The front ring of a 100 mm gauge holds the window on and must come off for service. Contacts at up to 380 V lie behind the window, so taking the ring off must need a tool. Datum is the front of the case's rim.

That rim is 0.8 mm thick and 108.6 mm across, with four lugs at 90°, each 5 mm wide and reaching out to 111 mm. On it lies a soft sponge gasket, 108 mm outside, 90.5 inside and 3 mm thick, to be squeezed to 2. It then presses with 0.04 MPa.

On the gasket sits the window's brim, 108 mm across, its front at 5 mm, with the outer edge rounded by 2.6. Through the ring stands the window's drum, 95 mm across with a 0.6 mm fillet at its foot.

The gauge is splashed and shaken, so the ring mustn't turn loose by itself. It should weigh little. We need 2,000 a year.

The gasket pushes back with at most 0.04 × π × (108² - 90.5²) / 4 = 109 N, or 27 N on each lug. Thin sheet carries that, so I draw the ring from 0.8 mm 304 and polish it.

It is 111 mm across with an outer corner radius of 4 mm. The 96.2 mm opening just clears the fillet at the drum's foot.

Four slots in the skirt make a bayonet. Each lug enters through a 7 mm mouth, and about 18° of turn takes it along a ramp that draws the ring down 1.2 mm. That squeezes the gasket by the 1 mm needed. At the end the lug drops behind a 0.3 mm hump, and the gasket holds it there against shaking.

The skirt reaches 6 mm behind the datum, which leaves a 5.2 mm band behind each lug's seat. Opening, slots and screw holes are pierced after drawing, since drawing would distort them.

The bayonet alone misses one need: a bare hand can turn such a ring off and then reach 380 V. So the skirt has two M3 tapped holes, opposite each other, each midway between two slots and 3.4 mm behind the datum. An M3 × 4 pan-head screw in each, put in once the ring is on, reaches 2.8 mm in behind the 108.6 mm rim and stays 1.5 mm clear of the 100 mm case. The ring can then turn, but it can't come off until a screwdriver has taken them out. The 0.8 mm sheet holds only 1.6 turns of their 0.5 mm thread, so a drop of locking lacquer, renewed at each service, keeps them from shaking out.

The model, in CadQuery:

```python
"""Bezel. Z runs forward from the axis of the gauge's stem, so the datum, the front of the case's rim, is at Z = 22."""

import cadquery as cq

CASE_T = 0.8
BEZEL_D = 111
BEZEL_HOLE = 96.2
BEZEL_R = 4
CASE_RIM = 22
LUG_W = 5
LUG_ENTRY = 17
RAMP_H = 1.2
DETENT_H = 0.3
SKIRT = 6
LOCK_CORE = 2.5  # tapped M3, for the screws that keep the ring on
LOCK_BACK = 3.4  # behind the datum
LOCK_ANGLE = 144.5  # midway between two slots
GASKET_GAP = 2
BRIM_T = 3
WINDOW_Z = CASE_RIM + GASKET_GAP


def bezel_section(end):
    wall, front = BEZEL_D / 2, WINDOW_Z + BRIM_T + CASE_T
    return (
        cq.Workplane("XZ")
        .moveTo(BEZEL_HOLE / 2, front)
        .lineTo(wall - BEZEL_R, front)
        .tangentArcPoint((wall, front - BEZEL_R), relative=False)
        .lineTo(wall, end)
        .lineTo(wall - CASE_T, end)
        .lineTo(wall - CASE_T, front - BEZEL_R)
        .tangentArcPoint((wall - BEZEL_R, front - CASE_T), relative=False)
        .lineTo(BEZEL_HOLE / 2, front - CASE_T)
        .close()
    )


def bayonet_slot():
    """Along the skirt and up it: the lug's seat, a hump that the gasket keeps it behind, the ramp and the way in."""
    seat, end, roof, mouth = CASE_RIM - CASE_T, LUG_W / 2 + 0.1, CASE_RIM + 0.5, CASE_RIM - SKIRT - 1
    near, far = LUG_ENTRY - 3.5, LUG_ENTRY + 3.5
    return [(-end, roof), (-end, seat), (end, seat), (end + 1.5, seat + DETENT_H), (near, seat - RAMP_H), (near, mouth), (far, mouth), (far, roof)]


bezel = bezel_section(CASE_RIM - SKIRT).revolve(360, (0, 0), (0, 1))

slot = cq.Workplane("YZ").polyline(bayonet_slot()).close().extrude(BEZEL_D)
for k in range(4):
    bezel = bezel.cut(slot.rotate((0, 0, 0), (0, 0, 1), 90 * k))

# One drill right across makes both screw holes
drill = cq.Workplane("YZ").center(0, CASE_RIM - LOCK_BACK).circle(LOCK_CORE / 2).extrude(BEZEL_D, both=True)
bezel = bezel.cut(drill.rotate((0, 0, 0), (0, 0, 1), LOCK_ANGLE))

result = bezel
```
